- Connects a mower's cutter spindle to its blade disc and keeps grass out of the bearing above. 15,000 a year.
- Datum: lower face of the bearing's inner ring; distances downward, in mm.
- Bearing: inner ring's face Ø10 to Ø14.3; a seal lies outside it and must not be touched.
- Spindle: Ø10, ending at 22, with an M5 thread in its end. Parallel key 3 × 3 × 12, from 5 to 17.
- Fixed parts around it: hole Ø20 from 0 to 4, then Ø21 to 7.
- Blade disc: 3 thick, top face at 20, bore 18.3, three 4.5 holes on Ø28. Owners may remove it.
- 2,600 rpm both ways; 0.48 N m peak, and blade strikes.
- Wet grass.

The hub must run true, since any wobble grows at the disc's edge. I turn it from 6061-T6: light, easy to cut and good in the wet. The keyway is broached.

The 10.02 mm bore fits the spindle closely. The hub is 23 mm long, 1 mm longer than the spindle reaches, so a screw and washer below press it against the bearing. Its top is 15 mm across and chamfered to 14, so it touches only the inner ring.

The neck widens to 18 mm just inside the fixed hole. That leaves 1 to 1.5 mm all round and makes a simple labyrinth against grass.

A flange of 38 × 8 mm gives the disc a flat seat, and an 18 mm spigot below centres it. Three M4 threads go through the flange, deep enough for repeated removal. At peak torque the key carries 0.48 / 0.005 = 96 N, about 9 MPa on its side in the hub.

CAD program (build123d, mm):

```python
"""Disc hub. Z points up, and the bearing's face, from which the brief measures downward, lies at Z = 95."""

import math
from build123d import *

DISC_HUB_Z, DISC_SCREW_R = 75, 14
HUB_ROWS = [(18, 72), (38, DISC_HUB_Z), (18, 83), (15, 92), (15, 95)]  # (diameter, from z)
KEYWAY_W = 3.04
KEYWAY_R = 6.4
HUB_BORE = 10.02


def tan(degrees):
    return math.tan(math.radians(degrees))


def circle_of(radius, count, start=0, x=0):
    return [(x + radius * math.cos(a := math.radians(start + 360 * k / count)), radius * math.sin(a)) for k in range(count)]


def cone(x, y, z0, z1, d, draft=0):
    """A round boss or hole of diameter d at z0, narrowing toward z1 by the draft."""
    base, high = Plane((x, y, z0), x_dir=(1, 0, 0), z_dir=(0, 0, z1 - z0)), abs(z1 - z0)
    return Solid.make_cone(d / 2, d / 2 - high * tan(draft), high, base) if draft else Solid.make_cylinder(d / 2, high, base)


def block(x, y, z):
    return Solid.make_box(abs(x[1] - x[0]), abs(y[1] - y[0]), abs(z[1] - z[0]), Plane((min(x), min(y), min(z))))


def stepped(rows, ease=0.5):
    """The half section of a shaft from rows (diameter, from z), with a chamfer at each end."""
    steps = [(d / 2, z) for (d, z0), (_, z1) in zip(rows, rows[1:]) for z in (z0, z1)]
    (r0, z0), (r1, z1) = steps[0], steps[-1]
    return [(0, z0), (r0 - ease, z0), (r0, z0 + ease), *steps[1:-1], (r1, z1 - ease), (r1 - ease, z1), (0, z1)]


def shaft_of(rows, ease=0.5):
    with BuildPart() as shaft:
        with BuildSketch(Plane.XZ):
            Polygon(*stepped(rows, ease), align=None)
        revolve(axis=Axis.Z)
    return shaft.part


with BuildPart() as hub:
    add(shaft_of(HUB_ROWS))
    add([cone(0, 0, 60, 100, HUB_BORE), block((0, KEYWAY_R), (-KEYWAY_W / 2, KEYWAY_W / 2), (60, 100))], mode=Mode.SUBTRACT)  # DIN 6885 keyway, D10
    add([cone(x, y, HUB_ROWS[1][1], HUB_ROWS[2][1], 4) for x, y in circle_of(DISC_SCREW_R, 3)], mode=Mode.SUBTRACT)

result = hub.part
```
